Design the upright at the outer side of a portal through which work holders on a rotary table enter a machine hood. It stands on the deck in a wall 30 mm thick. On one side it meets a 30 mm sill centred 15 mm above the deck, and a 6 mm pane that reaches 7.7 mm past the sill's end. On the portal side it meets a 30 mm lintel centred at 210 mm. The wall's pane passes over the portal from 227 mm up. Sill and lintel end in central M6 button-head screws, whose heads bear 3 mm beyond their ends and need a 4 mm key. Something caught between holder and upright can push with 146 N, up to 102 mm above the deck. The plant builds two machines a year, so four of these are needed.

The jamb is a short post with joints on two opposite sides, so a 30 x 30 slotted profile in 6063-T6 does the whole job. It is sawn to 225 mm, drilled and anodised. That length ends level with the lintel's top and leaves 2 mm under the pane.

The slot on the outer side holds both the pane and the sill's screw head. The one on the portal side holds the lintel's. Two 5 mm cross holes, at 15 and 210 mm, let the key reach the heads through the profile. The lintel has to be tightened before the pane covers its hole.

If the foot takes the whole jam load, the moment is 146 x 0.1 = 15 N m. The section modulus is about 2.8 cm³, which makes roughly 5 MPa, so the section needs no stiffening.

The part in FreeCAD (millimetres):

```python
"""Outer jamb."""

import FreeCAD as App
import Part
from FreeCAD import Vector

RIGHT = Vector(1, 0, 0)
UP = Vector(0, 0, 1)
FRAME_TOP = 730
DECK_T = 20
DECK = FRAME_TOP + DECK_T
P, CORNER_R, CORE = 30, 2, 5
SLOT, LIP, SLOT_WIDE, SLOT_STEP, SLOT_DEEP = 6.2, 3, 16.3, 4.5, 9.2
SILL = DECK + P / 2
KEY_HOLE = 5
PORTAL_TOP = 975


def slot(middle, angle):
    """The corners of a T-slot in the face at middle, whose outward normal has that angle, in anticlockwise order."""
    half = [(0, SLOT / 2), (LIP, SLOT / 2), (LIP, SLOT_WIDE / 2), (SLOT_STEP, SLOT_WIDE / 2), (SLOT_DEEP, SLOT_WIDE / 2 - SLOT_DEEP + SLOT_STEP)]
    points = [Vector(-deep, -side, 0) for deep, side in half] + [Vector(-deep, side, 0) for deep, side in half[::-1]]
    turn = App.Rotation(UP, angle)
    return [Vector(*middle, 0) + turn.multVec(q) for q in points]


def key_holes(foot, levels):
    """The holes through which a hexagon key reaches the rails' fasteners."""
    return [Part.makeCylinder(KEY_HOLE / 2, P, Vector(-P / 2, 0, z - foot), RIGHT) for z in levels]


LINTEL = PORTAL_TOP - P / 2
OUTER_JAMB_HOLES = key_holes(DECK, (SILL, LINTEL))
long = PORTAL_TOP - DECK

x = y = P / 2
outline = (slot((x, 0), 0) + [Vector(x, y, 0)]
           + slot((0, y), 90) + [Vector(-x, y, 0)]
           + slot((-x, 0), 180) + [Vector(-x, -y, 0)]
           + slot((0, -y), 270) + [Vector(x, -y, 0)])
piece = Part.Face(Part.makePolygon(outline + outline[:1])).extrude(UP * long)

corners = [e for e in piece.Edges
           if abs(abs(e.CenterOfMass.x) - x) < 1e-4 and abs(abs(e.CenterOfMass.y) - y) < 1e-4]
piece = piece.makeFillet(CORNER_R, corners)

piece = piece.cut(Part.makeCylinder(CORE / 2, long))
piece = piece.cut(OUTER_JAMB_HOLES)

result = piece
Part.show(result)
```
